- Carries the right track's two wheels and idler on a pool cleaner, and ties them to the hull.
- Datum: the ground midway between the wheels; x forward, z up, y outward from the cleaner's middle plane.
- Wheel axes: x ±149.5, z 62.5. Each wheel turns on a bush for a Ø22 axle, from y 173 to 192.2. The front wheel also drives a gear at y 153.5 to 164.5.
- Idler: x −100, z 133.5, bore Ø12.3 narrowing to Ø11.8 at its inner end, y 165 to 189.
- Each bush has two Ø3 pegs, 13 mm fore and aft of the axis, which enter the frame at y 192.2 and keep it from turning. A disc with two Ø2.6 pegs, 6.4 mm fore and aft of the axis, keeps the front wheel on, and a washer the idler; each is held by a tapping screw 4.2 × 16 in the axle's end.
- The track's outer edge is at y 199.
- Hull bosses, Ø9 at their faces, y 146: (−62, 70), (−30, 40), (93, 25), (97, 105). At the rear axis the hull has a socket from y 173 inward for the drafted end of a Ø22 axle; it narrows from Ø21.6 near its mouth to Ø21.1 at y 146, where there is a screw boss.
- A cover panel hooks on at x −165, −55, 45 and 165, z 28 and 97.
- The track pulls each wheel with about 66 N, and the gear in it adds up to 90 N.
- Pool water, sand. 20,000 a year.

Stiffness decides here, because a tilting front axle would open its gear mesh. I mould the frame in PP with 30% glass, which is stiff and takes up hardly any water, and make the axles part of it.

The plate is 2.3 mm thick and stands 0.5 mm outside the track. Ribs 1.8 mm thick and about 9 mm deep run behind it. They fan out from the front axle and form a lattice between the screws.

The rear axle runs on to y 146, fits the hull's socket and is screwed there, so it is held at both ends. The front one must end at y 173 to leave room for the gear. It is a cantilever, so two of the four screw wells flank it. The wells reach in about 56 mm from the plate and sit over the hull's bosses, which locates the frame.

All axles are hollow from outside, to keep the walls even. Eight windows take the panel's hooks, and a notch in the rim lets a blade in to prise the panel off.

The model, in build123d:

```python
"""Right side frame, drawn in side view: x is forward, y up, and z outward from the cleaner's middle plane (the brief's z and y)."""

from functools import cache
from math import acos, atan2, cos, degrees, dist, radians, sin, tan
from build123d import *

WALL = 2.5
RIB = 1.6
DRAFT = 0.6
BOSS_D = 9
PILOT_D, PILOT_L = 3.3, 14.3  # for tapping screws 4.2 x 16
CLEAR_D = 4.6
WHEEL_X, WHEEL_Z = 149.5, 62.5
IDLER_X, IDLER_Z = -100, 133.5
BAND_T = 3.5
PITCH_LINE = 1.45
LUG_H = 4
WHEEL_TEETH, IDLER_TEETH = 32, 8
TRACK_SHORT = 2
WHEEL_R = WHEEL_Z - LUG_H - BAND_T
IDLER_R = (WHEEL_R + PITCH_LINE) * IDLER_TEETH / WHEEL_TEETH - PITCH_LINE
REAR, FRONT, IDLER = (-WHEEL_X, WHEEL_Z), (WHEEL_X, WHEEL_Z), (IDLER_X, IDLER_Z)
STUBS = [REAR, FRONT]
PULLEYS = [((TRACK_SHORT - WHEEL_X, WHEEL_Z), WHEEL_R), ((WHEEL_X - TRACK_SHORT, WHEEL_Z), WHEEL_R), (IDLER, IDLER_R)]  # the bends of the track, and of all that follows its outline
RIM_Y = 165
RIM_W = 24
HUB_D = 32
STUB_D, STUB_Y, PEDESTAL_Y = 22, 173, 192.2
KEY_W = 3
PIP_D = 2.6
PIP_R = 6.4
IDLER_STUB_D = 12
IDLER_STUB_Y = 164.6
IDLER_THREAD_L = 16
FRAME_Y, FRAME_T, FRAME_RIM, FRAME_RIM_Y, FRAME_WALL_INSET = 199.5, 2.3, 1.8, 203.8, 4.5
FRAME_SCREWS = [(-62, 70), (-30, 40), (93, 25), (97, 105)]  # the last two flank the front wheel
RIB_Y, SPOKE_ANGLES = RIM_Y + RIM_W + 1.2, (22, 48, 90, 116, 140, 160)
FRAME_SEAT_Y, WELL_D = 146, 17.5
HOOK_X, HOOK_ROWS = (-165, -55, 45, 165), ((28, -1), (97, 1))  # height of each row and the way that its barbs point
HOOK_W = 10
HOOK_T = 1.5
PRY_AT = 600
SEAM_Z = 167.7
BODY_L = 402
ADD, CUT, KEEP = Mode.ADD, Mode.SUBTRACT, Mode.INTERSECT
MIDDLE = [(0, 0)]


def polar(r, angle, centre=(0, 0)):
    return centre[0] + r * cos(radians(angle)), centre[1] + r * sin(radians(angle))


def lean(depth, draft=DRAFT):
    """How far a drafted wall comes in over this depth."""
    return abs(depth) * tan(radians(draft))


SIDES = (-1, 1)  # the two signs of a mirrored pair
FAR = BODY_L / 2


def rounded(size, r=0):
    def outline(grow):
        with BuildSketch() as sketch:
            if r:
                RectangleRounded(size[0] + 2 * grow, size[1] + 2 * grow, max(r + grow, 0.2))
            else:
                Rectangle(size[0] + 2 * grow, size[1] + 2 * grow)
        return sketch.sketch.face()

    return outline


def cornered(points):
    """A polygon through points that run anticlockwise."""

    def outline(grow):
        corners = [Vector(*p) for p in points]
        out = [(b - a).normalized().cross(Vector(0, 0, 1)) for a, b in zip(corners, corners[1:] + corners[:1])]
        return Face(Wire.make_polygon([p + (out[k - 1] + out[k]) * (grow / (1 + out[k - 1].dot(out[k]))) for k, p in enumerate(corners)]))

    return outline


def run_normals():
    """The outward direction of the bottom, top and rear runs of the track."""
    pairs = zip(PULLEYS, PULLEYS[1:] + PULLEYS[:1])
    return [(degrees(atan2(b[1] - a[1], b[0] - a[0]) - acos((ra - rb) / dist(a, b))) + 180) % 360 - 180 for (a, ra), (b, rb) in pairs]


def loop(offset):
    """The track's inner face in side view, moved outward by offset."""
    normals = run_normals()

    def outline(grow):
        arcs = [[polar(r + offset + grow, normals[k - 1] + f * ((normals[k] - normals[k - 1]) % 360), c) for f in (0, 0.5, 1)] for k, (c, r) in enumerate(PULLEYS)]
        return Face(Wire([e for arc, following in zip(arcs, arcs[1:] + arcs[:1]) for e in (Edge.make_three_point_arc(*arc), Edge.make_line(arc[2], following[0]))]))

    return outline


def track_legs():
    """For each run and the bend after it: start, normal, length, the pulley's centre and radius, and the bend's length on the pitch line."""
    normals, legs = run_normals(), []
    for k, ((a, ra), (b, rb)) in enumerate(zip(PULLEYS, PULLEYS[1:] + PULLEYS[:1])):
        start, wrap = polar(ra, normals[k], a), (normals[(k + 1) % 3] - normals[k]) % 360
        legs.append((start, normals[k], dist(start, polar(rb, normals[k], b)), b, rb, radians(wrap) * (rb + PITCH_LINE)))
    return legs


TRACK_LENGTH = sum(run + bend for _, _, run, _, _, bend in track_legs())


def on_track(s):
    """The place s along the track, with its x pointing outward."""
    s %= TRACK_LENGTH
    for start, normal, run, centre, r, bend in track_legs():
        if s <= run:
            return Location(polar(s, normal + 90, start), normal)
        if s <= run + bend:
            angle = normal + degrees((s - run) / (r + PITCH_LINE))
            return Location(polar(r, angle, centre), angle)
        s -= run + bend


def lofted(wires):
    """A ruled loft, whose flat faces are true planes."""
    faces = Solid.make_loft(wires, True).faces()
    flat = lambda face: face.geom_type == GeomType.BSPLINE and face.is_planar
    return Solid(Shell([Face(face.outer_wire()) if flat(face) else face for face in faces]))


def drafted(outline, z0, z1, draft=DRAFT):
    if not draft:
        return Solid.extrude(outline(0).moved(Pos(0, 0, z0)), (0, 0, z1 - z0))
    return lofted([outline(grow).outer_wire().moved(Pos(0, 0, z)) for z, grow in ((z0, 0), (z1, -lean(z1 - z0, draft)))])


def place(solid, spots=MIDDLE, mode=ADD, on=Plane.XY):
    add([solid.moved(on.location * (spot if isinstance(spot, Location) else Pos(*spot))) for spot in spots], mode=mode)


def pad(outline, z0, z1, spots=MIDDLE, draft=DRAFT, mode=ADD, on=Plane.XY):
    place(drafted(outline, z0, z1, draft), spots, mode, on)


def post(d, z0, z1, spots=MIDDLE, draft=DRAFT, mode=ADD, on=Plane.XY):
    foot, height = Plane((0, 0, z0), (1, 0, 0), (0, 0, z1 - z0)), abs(z1 - z0)
    place(Solid.make_cone(d / 2, d / 2 - lean(height, draft), height, foot) if draft else Solid.make_cylinder(d / 2, height, foot), spots, mode, on)


def hole(d, z0, z1, spots=MIDDLE, draft=0, on=Plane.XY):
    post(d, z0, z1, spots, draft, CUT, on)


def pilot(z0, z1, spots, on=Plane.XY):
    hole(PILOT_D, z0, z1, spots, DRAFT, on)


def rib_solids(lines, z0, z1, t=RIB):
    return [drafted(rounded((dist(a, b), t)), z0, z1).moved(Location(((a[0] + b[0]) / 2, (a[1] + b[1]) / 2), degrees(atan2(b[1] - a[1], b[0] - a[0])))) for a, b in lines]


def ribs(lines, z0, z1, t=RIB, mode=ADD):
    add(rib_solids(lines, z0, z1, t), mode=mode)


def turned(points, spots=MIDDLE, mode=ADD, on=Plane.XY):
    """A section of (radius, z) revolved about z."""
    place(Solid.revolve(Face(Wire.make_polygon([(r, 0, z) for r, z in points])), 360, Axis.Z), spots, mode, on)


def span(x, y):
    """The rectangle between two x and two y."""
    return cornered([(min(x), min(y)), (max(x), min(y)), (max(x), max(y)), (min(x), max(y))])


def hook_spots():
    """Each hook's place, with its y along the barb."""
    return [Location((x, z), 0 if way > 0 else 180) for x in HOOK_X for z, way in HOOK_ROWS]


@cache
def make_right_side_frame():
    inner, outer = RIB_Y, FRAME_Y + FRAME_T
    high, low, front_low, front_high = FRAME_SCREWS
    lines = [((-FAR, z + way * (RIB / 2 + 0.25)), (FAR, z + way * (RIB / 2 + 0.25))) for z, way in HOOK_ROWS] + [((-FAR, WHEEL_Z), (FAR, WHEEL_Z))]
    lines += [((x, 0), (x, SEAM_Z)) for x in (-WHEEL_X, IDLER_X, 10)]
    lines += [(polar(-80, s * 32, REAR), polar(105, s * 32, REAR)) for s in SIDES]
    # spokes from the front stub and a lattice between the wells keep the frame from twisting under the load of the gear that the front wheel drives
    lines += [(FRONT, polar(90, s * a, FRONT)) for a in SPOKE_ANGLES for s in SIDES]
    lines += [(front_low, front_high), (front_low, (10, WHEEL_Z)), (front_high, (10, WHEEL_Z)), (high, IDLER), (low, (10, WHEEL_Z))]
    with BuildPart() as web:
        ribs(lines, FRAME_Y + 1, inner, RIB + 0.2)
        pad(loop(-FRAME_WALL_INSET - 1), FRAME_Y + 1, inner, mode=KEEP)
        hole(HUB_D + 3, PEDESTAL_Y, inner - 1, STUBS, -5)
    with BuildPart() as frame:
        pad(loop(0.3), FRAME_Y, FRAME_RIM_Y, draft=2)
        fillet(frame.edges().group_by(Axis.Z)[-1], 0.8)
        pad(loop(0.3 - FRAME_RIM), outer, FRAME_RIM_Y + 1, draft=-2, mode=CUT)
        pad(loop(-FRAME_WALL_INSET), FRAME_Y + 1, inner)
        pad(loop(-FRAME_WALL_INSET - RIB - 0.2), FRAME_Y, inner - 1, draft=-DRAFT, mode=CUT)
        add(web.part)
        # hollow stub axles for the wheels and the idler; the rear one runs on into the chassis' socket, and is screwed there
        r, foot = STUB_D / 2, PEDESTAL_Y
        for spot, end in ((REAR, FRAME_SEAT_Y), (FRONT, STUB_Y)):
            turned([(0, FRAME_Y + 1), (HUB_D / 2 + 1.7, FRAME_Y + 1), (HUB_D / 2 + 1.6, foot), (r, foot), (r - lean(foot - end - 0.5), end + 0.5), (r - lean(foot - end) - 0.5, end), (0, end)], [spot])
            boss = [(BOSS_D / 2 - 0.3, end + WALL), (BOSS_D / 2 - 0.5, end + PILOT_L + 2), (0, end + PILOT_L + 2)] if spot == FRONT else [(0, end + WALL)]
            turned([(0, outer + 1), (HUB_D / 2 - 1, outer + 1), (HUB_D / 2 - 1.2, foot + WALL), (r - WALL, foot + WALL), (r - WALL - lean(foot - end), end + WALL), *boss], [spot], CUT)
        hole(CLEAR_D, FRAME_SEAT_Y - 1, FRAME_SEAT_Y + 4, [REAR])
        pilot(STUB_Y - 1, STUB_Y + PILOT_L, [FRONT])
        hole(PIP_D + 0.2, STUB_Y - 1, STUB_Y + WALL + 1, [(WHEEL_X + s * PIP_R, WHEEL_Z) for s in SIDES])
        hole(KEY_W + 0.2, foot - 1, foot + WALL + 1, [(x + s * (HUB_D + STUB_D - 2) / 4, z) for x, z in STUBS for s in SIDES])
        r, shoulder = IDLER_STUB_D / 2, RIM_Y + RIM_W + 0.3
        turned([(0, FRAME_Y + 1), (r + 2.2, FRAME_Y + 1), (r + 2, shoulder), (r, shoulder), (r - lean(shoulder - IDLER_STUB_Y - 0.5), IDLER_STUB_Y + 0.5), (r - 0.7, IDLER_STUB_Y), (0, IDLER_STUB_Y)], [IDLER])
        turned([(0, outer + 1), (r - 0.2, outer + 1), (r - 0.4, shoulder + WALL), (r - 2.2, shoulder + WALL), (r - 2.4, IDLER_STUB_Y + IDLER_THREAD_L), (0, IDLER_STUB_Y + IDLER_THREAD_L)], [IDLER], CUT)
        pilot(IDLER_STUB_Y - 1, IDLER_STUB_Y + IDLER_THREAD_L + 1, [IDLER])
        # wells for the screws; each sits over a boss of the chassis
        post(WELL_D, FRAME_Y + 1, FRAME_SEAT_Y - 2.2, FRAME_SCREWS, 1)
        hole(WELL_D - 2 * FRAME_T, outer + 1, FRAME_SEAT_Y + WALL, FRAME_SCREWS, 1)
        hole(BOSS_D + 0.15, FRAME_SEAT_Y, FRAME_SEAT_Y - 3, FRAME_SCREWS, -8)
        hole(CLEAR_D, FRAME_SEAT_Y - 1, FRAME_SEAT_Y + 4, FRAME_SCREWS)
        # windows for the panel's hooks, and a notch where a blade gets under the panel
        pad(rounded((12, 10)), outer - 0.8, FRAME_RIM_Y + 1, [on_track(PRY_AT)], -2, CUT)
        pad(span((-HOOK_W / 2 - 0.6, HOOK_W / 2 + 0.6), (-HOOK_T - 2.2, 0.15)), FRAME_Y - 0.01, outer + 1, hook_spots(), 0, CUT)
    return frame.part


result = make_right_side_frame()
```
